This is the front of a row of ten telephone terminals, where wires are punched down and protectors plugged in. Datum: row's middle, block's front plane; x right, y back, z up, in mm.
- Protectors every 13.5: body 12 × 8.1, grooves 4 wide in the middle, 1.6 deep above and 0.6 below; blade 8.6 × 1. The body stops at y 17. One way up only.
- Forty contacts from behind, every 6.75, at z ±5.8: forks 0.38 thick, 4.8 wide, tips at y 3; shoulders 5.7 wide, y 16.5 to 18.5, with 0.15 barbs.
- Wires, 1.1 to 1.3 over insulation, pushed in from the front with 75 N and held against 25 N.
- A base meets it at y 18.5. Between cells its tongues, at z ±7.3, have windows 2.4 wide, y 12.8 to 15.7. Its face has grooves 1.3 deep between the contacts, mouths 2.6 wide and 7.5 deep behind them, z -6 to 6, and, at z 1.15, a groove 2.5 deep and 1.2 high.
- An alarm strip, 0.9 high, lies on the rear at z 2.1. Its tail, free to flex across the first cell, leads left into a lamp board, whose inner face is at x -69.4, y 5 to 20.4; at z -4.75 the board is notched 3.2 wide, from its front edge to y 13.5.
- Side strips have eyes at x ±69.1 to ±70.4, z -4.75, y 3 to 4.5.
- Creepage between contacts 2.5. V-0. 200,000 a year.

Thin walls must hold forty forks in line, so the body is PBT-GF30 V0. It is moulded front to rear with 0.6° of draft and parts at y 13. Walls between cells are 1 mm at the front.

Keys 1.6 and 0.6 mm deep let a protector enter one way up. A funnel in the floor leads its blade to an 8.9 × 1.3 mm slot.

Between the posts, each wire slot narrows from 2.6 to 1.4 and then 0.8 mm, and its foot squeezes the insulation as strain relief. The forks sit in slits that are 0.42 mm high at y 10.5 and widen both ways, so core and cavity can each draw out. The shoulders' barbs bite into their seats.

Contacts' shoulders are only 1.05 mm apart. Ribs 1.2 mm high on the rear face lengthen the surface path to about 3.4 mm. A shelf parts the blades from the alarm strip.

Eighteen catches, 0.45 mm high, hold the base's tongues; a peg at each end enters a side strip's eye.

The model, in FreeCAD:

```python
"""Row body."""

import math

import FreeCAD as App
import Part
from FreeCAD import Vector

PAIRS = 10
PAIR_PITCH = 13.5
DRAFT = 0.6
PLAY = 0.2
CELL_X = [PAIR_PITCH * (k - (PAIRS - 1) / 2) for k in range(PAIRS)]
DIVIDER_X = [x + PAIR_PITCH / 2 for x in CELL_X[:-1]]
FORK_X = [x + side * PAIR_PITCH / 4 for x in CELL_X for side in (-1, 1)]
POST_X = [PAIR_PITCH / 2 * (k - (PAIRS - 1)) for k in range(2 * PAIRS - 1)]
FACE_Y, POST_Y, CATCH_Y, FLOOR_Y, JOINT_Y = 2, 10.5, 13, 17, 18.5
BODY_W, BODY_H = 136, 14.6
CELL_W, CELL_H, CELL_CORNER, KEY_W = 12.5, 8.6, 0.8, 3
KEY_H = (1.6, 0.6)  # above and below; they differ, so that a protector enters one way up only
WIRE_MOUTH, WIRE_SLOT, POST_GROOVE = 2.6, 1.4, (1, 0.5)
WIRE_GRIP = 0.8  # the slot's foot squeezes the insulation as strain relief
BLADE_SLOT = (8.9, 1.3)  # for a protector's blade of 8.6 x 1 x 24
SLIT_WAIST, SLIT_MOUTH, SLIT_SHIFT, FIT = 0.42, 0.9, 0.15, 0.1  # seat of a fork
CATCH_W, CATCH_H, CATCH_L = 2, 0.45, 2.5
BARRIER_T, BARRIER_H, BARRIER_L, SHELF_L = 1, 2.8, 1.2, 2.4  # ribs across the joint, for 2.5 of creepage
EYE_X, PEG_Y, PEG_Z, PEG_H, PEG_L = (69.1, 70.4), 4.7, -4.75, 2.3, 2.5  # a peg in an eye holds a front strip's front edge
STRIP_T = 0.38
FORK_Z = 5.8
FORK_W = 4.8
SHOULDER_W = 5.7
SHOULDER_L = 2
WEB_Z = 2.1
WEB_H = 0.9
SHELF_T = WEB_Z - (WEB_H + BLADE_SLOT[1]) / 2
SHELF_Z = (BLADE_SLOT[1] + SHELF_T) / 2
BASE_W = 134
LAMP = (2, 7, 5)
LAMP_X = -72
BOARD_T = 1.6
BOARD_X = LAMP_X + LAMP[0] / 2 + BOARD_T  # its inner face


def both_sides(outline):
    """An outline's right half, closed by its mirror image."""
    return outline + [(-x, y) for x, y in reversed(outline)]


def rect(x, z, width, height):
    """The outline of a rectangle about (x, z)."""
    w, h = width / 2, height / 2
    return [(x - w, z - h), (x + w, z - h), (x + w, z + h), (x - w, z + h)]


def face(points):
    """The flat face within the points."""
    return Part.Face(Part.makePolygon(points + points[:1]))


def drafted(outline, start, end, draft=DRAFT):
    """A convex outline in x and z, drawn from one depth to another; it narrows by the draft."""
    inset = abs(end - start) * math.tan(math.radians(draft))
    near = [Vector(x, start, z) for x, z in outline]
    far = []
    for i, point in enumerate(near):
        u = (point - near[i - 1]).normalize()
        v = (near[(i + 1) % len(near)] - point).normalize()
        far.append(point + (v - u) * (inset / u.cross(v).Length) + Vector(0, end - start, 0))
    faces = [face(near), face(far)]
    for i in range(len(near)):
        faces.append(face([near[i - 1], near[i], far[i], far[i - 1]]))
    return Part.makeSolid(Part.makeShell(faces))


def block(x, z, width, height, y1, y2):
    """A box about (x, z), from depth y1 to y2."""
    return Part.makeBox(width, y2 - y1, height, Vector(x - width / 2, y1, z - height / 2))


def row(part, xs):
    """Copies of the part at each x."""
    return [part.translated(Vector(x, 0, 0)) for x in xs]


outline = rect(0, 0, BODY_W, BODY_H)
body = drafted(outline, CATCH_Y, FACE_Y).fuse(drafted(outline, CATCH_Y, JOINT_Y))

# cells, with a key above and below that guides the protector
w, h = CELL_W / 2, CELL_H / 2
outline = both_sides([(w - CELL_CORNER, -h), (w, CELL_CORNER - h), (w, h - CELL_CORNER), (w - CELL_CORNER, h)])
cell = drafted(outline, FACE_Y, FLOOR_Y)
for side, key in zip((1, -1), KEY_H):
    outline = both_sides([(KEY_W / 2 - 0.5, side * (h - key)), (KEY_W / 2 + 1.1, side * (h + key))])
    cell = cell.cut(drafted(outline, FACE_Y, FLOOR_Y, -DRAFT))  # a key is thickest at the cell's floor
body = body.cut(row(cell, CELL_X))

# the end cells are open at the side
body = body.cut([
    drafted(rect(x, 0, 3, CELL_H - 2 * CELL_CORNER), FACE_Y, POST_Y)
    for x in (-BODY_W / 2, BODY_W / 2)
])

# funnel for the protector's blade
flare = (JOINT_Y - FLOOR_Y) * math.tan(math.radians(25))
funnel = drafted(rect(0, 0, BLADE_SLOT[0] + 2 * flare, BLADE_SLOT[1] + 2 * flare), FLOOR_Y, JOINT_Y, 25)
body = body.cut(row(funnel, CELL_X))

# wire slots between the posts
side = [(WIRE_MOUTH / 2, FACE_Y), (WIRE_SLOT / 2, FACE_Y + 1.5), (WIRE_GRIP / 2, POST_Y)]
wire_slot = face([Vector(x, y, -BODY_H) for x, y in both_sides(side)]).extrude(Vector(0, 0, 2 * BODY_H))
body = body.cut(row(wire_slot, FORK_X))
for z in (-BODY_H / 2, BODY_H / 2):
    groove = drafted(rect(0, z, POST_GROOVE[0], 2 * POST_GROOVE[1]), FACE_Y, POST_Y)
    body = body.cut(row(groove, POST_X))

# slits that hold the forks closely behind the posts, and seats that their barbs bite into
waist, mouth = SLIT_WAIST / 2, SLIT_MOUTH / 2
outline = [
    (FACE_Y, -mouth), (POST_Y, -waist), (JOINT_Y, -mouth - SLIT_SHIFT),
    (JOINT_Y, mouth - SLIT_SHIFT), (POST_Y, waist), (FACE_Y, mouth),
]
slit = face([Vector(-FORK_W, y, FORK_Z + z) for y, z in outline]).extrude(Vector(2 * FORK_W, 0, 0))
side = [(FORK_W / 2 + FIT + flare, y) for flare, y in ((0.09, FACE_Y), (0, POST_Y), (0.08, JOINT_Y))]
slit = slit.common(face([Vector(x, y, 0) for x, y in both_sides(side)]).extrude(Vector(0, 0, BODY_H)))
slit = slit.fuse(
    block(0, FORK_Z - SLIT_SHIFT, SHOULDER_W + FIT, SLIT_MOUTH, JOINT_Y - SHOULDER_L - FIT, JOINT_Y)
)
body = body.cut(row(slit, FORK_X))
body = body.cut(row(slit.rotated(Vector(0, 0, 0), Vector(0, 1, 0), 180), FORK_X))

# catches for the base's tongues
root = BODY_H / 2 - 0.1
outline = [
    (CATCH_Y, root), (CATCH_Y + CATCH_L, root),
    (CATCH_Y + 0.5, BODY_H / 2 + CATCH_H), (CATCH_Y, BODY_H / 2 + CATCH_H),
]
catch = face([Vector(-CATCH_W / 2, y, z) for y, z in outline]).extrude(Vector(CATCH_W, 0, 0))
body = body.fuse(row(catch, DIVIDER_X))
body = body.fuse(row(catch.mirror(Vector(0, 0, 0), Vector(0, 0, 1)), DIVIDER_X))

# barriers between the contacts, and a shelf between the blades and the alarm strip, which nibs hold on it
for z in (-FORK_Z, FORK_Z):
    barrier = block(0, z, BARRIER_T, BARRIER_H, JOINT_Y, JOINT_Y + BARRIER_L)
    body = body.fuse(row(barrier, POST_X))
nib = block(0, WEB_Z + (WEB_H + BARRIER_T) / 2, 2, BARRIER_T, JOINT_Y, JOINT_Y + BARRIER_L)
body = body.fuse(row(nib, FORK_X[2:]))
body = body.fuse(block(0, SHELF_Z, BASE_W, SHELF_T, JOINT_Y, JOINT_Y + SHELF_L))

# the alarm strip's tail is free to flex across the first cell
body = body.cut(
    block(DIVIDER_X[0] - PAIR_PITCH, WEB_Z - WEB_H / 2 + 1, 2 * PAIR_PITCH, 2, JOINT_Y - STRIP_T, JOINT_Y)
)

# at each end: a lug, its peg for a front strip, and a seat for the lamp board
wall = BODY_W / 2 - 0.5
for x1, y in ((EYE_X[1], PEG_Y), (-BOARD_X, JOINT_Y)):
    body = body.fuse([
        drafted(rect(side * (wall + x1) / 2, PEG_Z, x1 - wall, PEG_H), CATCH_Y, y)
        for side in (-1, 1)
    ])
peg = drafted(rect(0, PEG_Z, EYE_X[1] - EYE_X[0] - PLAY, PEG_H - 0.3), PEG_Y, PEG_Y - PEG_L, 2)
body = body.fuse(row(peg, [side * sum(EYE_X) / 2 for side in (-1, 1)]))

result = body.removeSplitter()
Part.show(result)
```
